The housing joins a robot's lower arm to its forearm and holds the forearm's roll drive. Datum: elbow axis across (x), y forward, z up.

- Lower arm: its head, 118 wide, turns between two tapered bearings, 62 outside, seated from x = ±66 outward.
- Push rod: joint at y = -170, z = 0, centred at x = 22; eye 35 wide; up to 22 kN.
- Roll shaft: axis at z = 125. Bearings 125 outside at y = 258 to 271, and 115 outside at y = -92 to -79. A 3 mm wave spring sits behind the front one.
- Roll wheel: 161 across, y = -114 to -98, in grease.
- Roll motor: pinion axis at z = 216.5; its bracket stands at z = 190; the train is 60 square and runs 216 forward from y = -50.
- Wrist motors: turn behind the wheel within 84 radius; their cover joins at y = -205.

Runs up to 45 K warm. 1,000 a year.

A tube for the roll shaft, two ears for the elbow and a box for the motor have to become one stiff body. Sand casting in A356 does this round a single core, and five sides are then milled.

The roll bearings stand 350 mm apart to carry the overhanging forearm. At 45 K the aluminium outgrows the steel shaft by 350 x 11 x 10⁻⁶ x 45 = 0.17 mm. So only the rear bearing is held fast. The front seat is bored to 125 mm for a sliding fit, and the spring takes up the growth.

The barrel has 8 mm walls. At the rear it widens to 87 mm inside radius, which clears wheel and motors.

The ears stand 62 mm from the middle and leave 3 mm beside the arm's head. Lugs on both sides of the rod's eye hold its pin, so the 22 kN does not hang on one end.

The motor lies in a hump that opens upward, for fitting and for setting the gears.

CAD program (CadQuery, mm):

```python
"""Elbow housing."""

import math
import cadquery as cq


def polar(radius, *angles, about=(0, 0)):
    return [(about[0] + radius * math.cos(math.radians(a)), about[1] + radius * math.sin(math.radians(a))) for a in angles]


def both(*points):
    """The points, then their mirror images in x, backward."""
    return [*points, *((-p[0], *p[1:]) for p in reversed(points))]


def corners(x0, x1, y0, y1, r):
    return [(x0 + r, y0 + r, r), (x1 - r, y0 + r, r), (x1 - r, y1 - r, r), (x0 + r, y1 - r, r)]


ELBOW_UP = 125
CRANK_R, ROD_X = 170, 22
SEAT = 0.01  # on a shaft: k6 bearing seat
PITCH = {3: 0.5, 4: 0.7, 5: 0.8, 6: 1, 8: 1.25, 10: 1.5, 12: 1.75, 16: 2, 20: 2.5, 24: 3}
centres = lambda a, b: a[0] * (a[1] + b[1]) / 2
BARREL_R, BARREL_Y, BULGE_R, BULGE_Y, REAR_Y, ELBOW_WALL = 75, 288, 95, -86, -205, 8
HUMP = corners(-73, 73, -205, 252, 30)
HUMP_Z = 255
HUMP_MOUTH = corners(-52, 52, -85, 222, 14)
LID_SCREWS = both((59, -150), (59, 30), (59, 205))
EAR, EAR_X, CHEEK_X, FORK_X = [(0, 0, 52), (108, 113, 10), (-42, 113, 10)], 95, 86, 62
CHEEK = [(-180, -8, 25), (-20, -23, 10), (-20, 113, 10), (-195, 113, 10)]
ROLL_SEATS, BULKHEAD, WAVE_SPRING = (258, -79), (-92, -73), 3  # the front bearing slides; the spring holds the forearm against the rear one's shoulder, and takes up the housing's growth
GREASE_ROOM, ROLL_SEAL, ROLL_SEAL_Y, GREASE_PLUG = (-118, -94), (150, 170, 15), (-136, -120), (30, -106)
BRACKET_Y, BRACKET_Z, BRACKET_SCREWS = (-88, -50), 190, both((35, -69), (35, -57))
BRACKET_SEAT = corners(-52, 52, BRACKET_Y[0], -30, 9)
ROD_LUGS, END_CAP = (-14, 2.5, 41.5), (85, 88, 98)
SEAM = 3
DRUM_SCREWS = both((28, -234), (74, -40))
DRUM_BAR = (-6, -32)
EAR_CLIP, NOSE_CLIP, NOSE_CLIP_Z = (85, 95), (24, 270), 206
EAR_POST, CHEEK_POST = (45, 88), (-135, -8)
ELBOW_POCKETS = [([(-34, 20, 8), (32, 20, 8), (94, 104, 8), (-34, 104, 8)], 81), (corners(-148, -56, -22, 46, 8), 72)]
EAR_HOLES, CHEEK_HOLES = [EAR_CLIP], [(-75, 95), (-75, 0)]
BEARINGS = {"30206": (30, 62, 17), "61820": (100, 125, 13), "61818": (90, 115, 13)}
outside = lambda name: BEARINGS[name][1]
housed = lambda name: outside(name) - max(2 * SEAT, round(outside(name) / 2000, 2))  # still tight in aluminium that is 45 K warmer; the casting is heated to take the ring
ROLL_PINION = (1.5, 17)
ROLL_WHEEL = (1.5, 105)
ROLL_MOTOR_Z = ELBOW_UP + centres(ROLL_PINION, ROLL_WHEEL)
MARK = (3, 1.5)
MARKS = [cq.Plane((EAR_X, 0, -45), (0, 1, 0), (1, 0, 0)), cq.Plane((0, BARREL_Y - 8, ELBOW_UP + BARREL_R))]
FLAT = cq.Plane.XY()
ACROSS = cq.Plane.YZ()  # sketch y and z, build toward +x
ALONG = cq.Plane((0, 0, 0), (1, 0, 0), (0, 1, 0))  # sketch x and -z, build toward +y


def hull(discs, z=0, on=FLAT):
    """The outline of a belt round the circles."""
    sketch = cq.Workplane(on).workplane(offset=z)
    if len(discs) == 1:
        x, y, r = discs[0]
        return sketch.moveTo(x, y).circle(r)
    discs = list(discs)
    if sum(a[0] * b[1] - b[0] * a[1] for a, b in zip(discs, discs[1:] + discs[:1])) < 0:
        discs.reverse()
    pairs = list(zip(discs, discs[1:] + discs[:1]))
    out = [math.degrees(math.atan2(b[1] - a[1], b[0] - a[0]) - math.acos((a[2] - b[2]) / math.dist(a[:2], b[:2]))) for a, b in pairs]
    for k, a in enumerate(discs):
        start, middle, end = polar(a[2], out[k - 1], out[k - 1] + (out[k] - out[k - 1]) % 360 / 2, out[k], about=a)
        sketch = sketch.lineTo(*start) if k else sketch.moveTo(*start)
        sketch = sketch.threePointArc(middle, end)
    return sketch.close()


def prism(outline, z0, z1, on=FLAT):
    return hull(outline, min(z0, z1), on).extrude(abs(z1 - z0))


def block(x0, x1, y0, y1, z0, z1):
    return cq.Workplane("XY").box(x1 - x0, y1 - y0, z1 - z0, centered=False).translate((x0, y0, z0))


def mound(discs, z0, z1, draft, edge=0):
    """An outline drawn from z0 up to z1 with draft, its far edge rounded."""
    body = hull(discs, z0).extrude(z1 - z0, taper=draft)
    return body.faces(">Z").edges().fillet(edge) if edge else body


def holes(points, mouth, *steps, on=FLAT, lead=0):
    """Stepped holes from their mouth: (diameter, end) for each step."""
    way = math.copysign(1, steps[0][1] - mouth)
    outline, z = [(0, mouth), *([(steps[0][0] / 2 + lead, mouth)] if lead else [])], mouth + way * lead
    for d, end in steps:
        outline += [(d / 2, z), (d / 2, end)]
        z = end
    tool = cq.Workplane("XZ").polyline(outline + [(0, z)]).close().revolve(360, (0, 0, 0), (0, 1, 0)).val()
    return cq.Compound.makeCompound([tool.moved(cq.Location(on) * cq.Location((x, y, 0))) for x, y in points])


def thread(size, mouth, end):
    """The steps of a blind tapped hole: the thread, and the tap drill beyond it."""
    return (size, end), (round(size - PITCH[size], 1), end + math.copysign(2 * PITCH[size], end - mouth))


def tapped(points, size, mouth, end, on=FLAT):
    return holes(points, mouth, *thread(size, mouth, end), on=on)


O = [(0, 0)]
AXIS_4 = [(0, -ELBOW_UP)]  # as ALONG sees it


def roll(r, y0, y1):
    """A cylinder about axis 4."""
    return prism([(*AXIS_4[0], r)], y0, y1, ALONG)


def flanks(outline, half):
    """A side outline of the elbow housing; the core forms its two faces, without draft."""
    return prism(outline, -half, half, ACROSS).faces("|X").edges().fillet(5)


def elbow_housing_skin():
    return (
        roll(BARREL_R, BULGE_Y - 10, BARREL_Y)
        .union(roll(BULGE_R, REAR_Y - 6, BULGE_Y).faces(">Y").edges().fillet(10))
        .union(mound([(x, y - 6 * (y < 0), r) for x, y, r in HUMP], ELBOW_UP, HUMP_Z, 1.5))
        .union(flanks(EAR, EAR_X))
        .union(flanks([(y - 6 * (y < -100), z, r) for y, z, r in CHEEK], CHEEK_X))
        .union(mound([(*NOSE_CLIP, 11)], 180, NOSE_CLIP_Z, 5))
        .cut(block(-EAR_X - 5, EAR_X + 5, REAR_Y - 20, REAR_Y, -80, HUMP_Z + 10))
    )


def elbow_housing_room():
    rear = REAR_Y - 4
    lug = [(-CRANK_R, 0, 21), (-CRANK_R, 50, 21), (REAR_Y - 9, 50, 21), (REAR_Y - 9, -12, 21)]
    fork = (
        block(-FORK_X, FORK_X, rear, 135, -70, 60)
        .cut(roll(BULGE_R, REAR_Y - 9, BULKHEAD[1]))
        .cut(roll(BARREL_R, 125, 140))
        .cut(prism(lug, *ROD_LUGS[:2], ACROSS))
        .cut(prism(lug, ROD_LUGS[2], FORK_X + 1, ACROSS))
        .cut(block(-FORK_X - 1, ROD_LUGS[0] + 1, REAR_Y - 9, REAR_Y + 8, -33, 16))
    )
    room = (
        roll(BARREL_R - ELBOW_WALL, BULKHEAD[1], 250)
        .union(roll(BULGE_R - ELBOW_WALL, rear, BULKHEAD[0] - 2))
        .union(roll(56, 240, BARREL_Y + 4))
        .union(roll(51, -100, 0))
        .union(mound(corners(-64, 64, BULKHEAD[1], 242, 22), ELBOW_UP, HUMP_Z - 14, 1.5, 6))
        .union(mound(corners(-62, 62, REAR_Y + 12, -40, 20), BRACKET_Z, HUMP_Z - 15, 1.5, 6))
        .union(prism(HUMP_MOUTH, HUMP_Z - 30, HUMP_Z + 4))
        .union(prism(corners(-58, 58, BULKHEAD[1], 125, 10), 40, ELBOW_UP))
        .union(fork)
        .union(prism([(0, 0, 24)], -86, 86, ACROSS))
    )
    bosses = [(O[0], 44), (EAR_POST, 9), (CHEEK_POST, 9), (EAR_CLIP, 11), (CHEEK_HOLES[1], 11)]
    for outline, floor in ELBOW_POCKETS:
        for s in (1, -1):
            pocket = prism(outline, s * (FORK_X - 5), s * floor, ACROSS)
            for p, r in bosses:
                pocket = pocket.cut(prism([(*p, r)], -EAR_X, EAR_X, ACROSS))
            room = room.union(pocket)
    # the way of the wrist motors' cables
    room = room.union(prism(corners(-56, -15, -62, -17, 8), rear, -150, ALONG))
    # the grease room's rear wall
    room = room.cut(block(-BULGE_R, BULGE_R, GREASE_ROOM[0] - 7, GREASE_ROOM[0], ELBOW_UP, HUMP_Z))
    room = room.cut(roll(BULGE_R - 1, ROLL_SEAL_Y[0], GREASE_ROOM[0]))
    # its front wall, and the bracket's ledge
    room = room.cut(block(-70, 70, GREASE_ROOM[1], BRACKET_Y[0] + 3, BRACKET_Z - 5, HUMP_Z))
    room = room.cut(block(-70, 70, BULKHEAD[0], BRACKET_Y[1] - 1, BRACKET_Z - 14, BRACKET_Z + 3))
    return (
        room.union(roll(79, ROLL_SEAL_Y[0], GREASE_ROOM[0]))
        .union(prism([(0, -ROLL_MOTOR_Z, 17)], GREASE_ROOM[1], BRACKET_Y[0] + 3, ALONG))
    )


housing = elbow_housing_skin().cut(elbow_housing_room())
housing = housing.faces(">Y").edges(cq.selectors.RadiusNthSelector(-1)).chamfer(SEAM)
housing = (
    housing.cut(holes(AXIS_4, BARREL_Y, (outside("61820"), ROLL_SEATS[0] - WAVE_SPRING), (116, 248), on=ALONG, lead=1))
    .cut(holes(AXIS_4, ROLL_SEAL_Y[0], (ROLL_SEAL[1], ROLL_SEAL_Y[1]), (164, GREASE_ROOM[0]), on=ALONG))
    .cut(prism(BRACKET_SEAT, BRACKET_Z, HUMP_Z))
    .cut(holes([GREASE_PLUG], HUMP_Z, (10, HUMP_Z - 16)))
)
for plane in MARKS:
    housing = housing.cut(holes(O, 1, (MARK[0], -MARK[1]), on=plane))
housing = housing.cut(holes(AXIS_4, BULKHEAD[0] - 2, (housed("61818"), ROLL_SEATS[1]), (108, BULKHEAD[1] + 1), on=ALONG, lead=1))
for s in (1, -1):
    housing = (
        housing.cut(holes(O, s * EAR_X, (END_CAP[0], s * END_CAP[1]), (housed("30206"), s * 66), (54, s * 60), on=ACROSS))
        .cut(holes(EAR_HOLES, s * EAR_X, (20, s * (EAR_X - 2)), *thread(6, s * EAR_X, s * (EAR_X - 15)), on=ACROSS))
        .cut(holes(CHEEK_HOLES, s * CHEEK_X, (20, s * (CHEEK_X - 4)), *thread(6, s * CHEEK_X, s * (CHEEK_X - 16)), on=ACROSS))
    )
housing = (
    housing.cut(holes([(-CRANK_R, 0)], CHEEK_X, (34, CHEEK_X - 6), (25, ROD_X), on=ACROSS))
    .cut(holes([(-CRANK_R, 0)], -CHEEK_X, (34, -CHEEK_X + 6), (20, ROD_X), on=ACROSS))
    .cut(tapped(LID_SCREWS, 5, HUMP_Z, HUMP_Z - 10))
    .cut(holes(BRACKET_SCREWS, BRACKET_Z, (6, BRACKET_Z - 14)))
    .cut(tapped([NOSE_CLIP], 6, NOSE_CLIP_Z, NOSE_CLIP_Z - 12))
    .cut(tapped(DRUM_SCREWS, 5, REAR_Y, REAR_Y + 9.5, ALONG))
    .cut(holes([EAR_POST, CHEEK_POST], -EAR_X, (6, -55), on=ACROSS))
    .cut(holes([DRUM_BAR], REAR_Y, (6, REAR_Y + 11), on=ALONG))
)

result = housing
```
